The front face of a laboratory control panel, 600 a year, frames a display and 20 keys and carries their boards. From the centre of its underside (u across, v up), it lies in a console recess that leaves it 381 x 111 mm, over an opening of 364 x 96 mm; the display shows 96 x 72 mm at u −105, stands 7.5 mm above its board and has holes at u −165 and −45, v ±36. The key board has holes at u −13, 75 and 163, v ±38, and carries a 1.6 mm mat of 162 x 66 mm at u 75, with keys of 12 x 9 mm, 13.5 mm high, at u 7, 103, 123, 143 by v ±8, ±24, and at (55, ±16), (37, 0) and (73, 0); fingers press with 4 N, and water and ethanol reach it.

One moulding in PC-ABS V0 makes the visible face and all the mounts behind it. The plate is 380 x 110 x 3 mm, which leaves at least 7 mm all round to bond to the console's ledge.

- Ten posts, 8 mm long, carry both boards. That length puts the display 0.5 mm behind the plate, so the glass is not pressed.
- The posts' 2.3 mm screw holes are blind and leave 2.4 mm of the face, so no screw shows and no spill enters there.
- The window is 98 x 74 mm, 1 mm clear of the picture on each side. Left open, it would let a spill run through the 0.5 mm gap behind the plate to the display's board, so a clear polyester film of 108 x 84 x 0.2 mm is bonded behind it all round with 0.05 mm of adhesive, before the display goes on. The film overlaps the plate by 5 mm on each side and lies in a recess of 109 x 85 mm, 0.3 mm deep. On a flat back it would stand only 0.25 mm off the glass; in the recess it stands 0.5 + 0.3 − 0.25 = 0.55 mm off.
- Key openings of 12.6 x 9.6 mm leave 0.3 mm round each key. The keys stand 13.5 − 8 − 3 = 2.5 mm proud.
- Four ribs reach down 6.4 mm to the top of the mat and hold its long edges on the board.

CAD program (CadQuery, mm):

```python
"""Fascia."""

import cadquery as cq

HEAVY = 3
DRAFT = 1


def pair(a, b):
    return [(-a, b), (a, b)]


def four(a, b):
    return pair(a, -b) + pair(a, b)


FASCIA, POST_H, DISPLAY_U, KEYS_U = (380, 110), 8, -105, 75
DISPLAY_HOLES = four(60, 36)
KEY_BOARD_HOLES = four(88, 38) + [(0, -38), (0, 38)]
KEYS = [(u, v) for u in (-68, 28, 48, 68) for v in (24, 8, -8, -24)] + [(-20, 16), (-38, 0), (-2, 0), (-20, -16)]
KEY = (12, 9)
MAT_T = 1.6
FILM = (108, 84, 0.2)  # clear polyester, bonded behind the display window against spills

FASCIA_POSTS = [(DISPLAY_U + u, v) for u, v in DISPLAY_HOLES] + [(KEYS_U + u, v) for u, v in KEY_BOARD_HOLES]

panel = (
    cq.Workplane("XY")
    .placeSketch(cq.Sketch().rect(*FASCIA).vertices().fillet(4))
    .extrude(HEAVY, taper=DRAFT)
)
display_window = (
    cq.Workplane("XY")
    .center(DISPLAY_U, 0)
    .rect(98, 74)
    .extrude(HEAVY)
    .edges("|Z")
    .fillet(2)
)
# seats the film and its adhesive below the plate's back, clear of the glass
film_recess = (
    cq.Workplane("XY")
    .center(DISPLAY_U, 0)
    .rect(FILM[0] + 1, FILM[1] + 1)
    .extrude(FILM[2] + 0.1)
)
key_windows = (
    cq.Workplane("XY")
    .pushPoints([(KEYS_U + u, v) for u, v in KEYS])
    .rect(KEY[0] + 0.6, KEY[1] + 0.6)
    .extrude(HEAVY)
    .edges("|Z")
    .fillet(2.3)
)
# ribs hold the keypad down
ribs = (
    cq.Workplane("XY")
    .pushPoints([(KEYS_U + u, v) for u, v in four(43, 32)])
    .rect(74, 1.8)
    .extrude(MAT_T - POST_H, taper=DRAFT)
)
posts = (
    cq.Workplane("XY", origin=(0, 0, -POST_H))
    .pushPoints(FASCIA_POSTS)
    .circle(6 / 2)
    .extrude(POST_H, taper=-DRAFT)
)
holes = (
    cq.Workplane("XY", origin=(0, 0, -POST_H))
    .pushPoints(FASCIA_POSTS)
    .circle(2.3 / 2)
    .extrude(POST_H + 0.6)
)

result = panel.cut(display_window).cut(film_recess).cut(key_windows).union(ribs).union(posts).cut(holes)
```
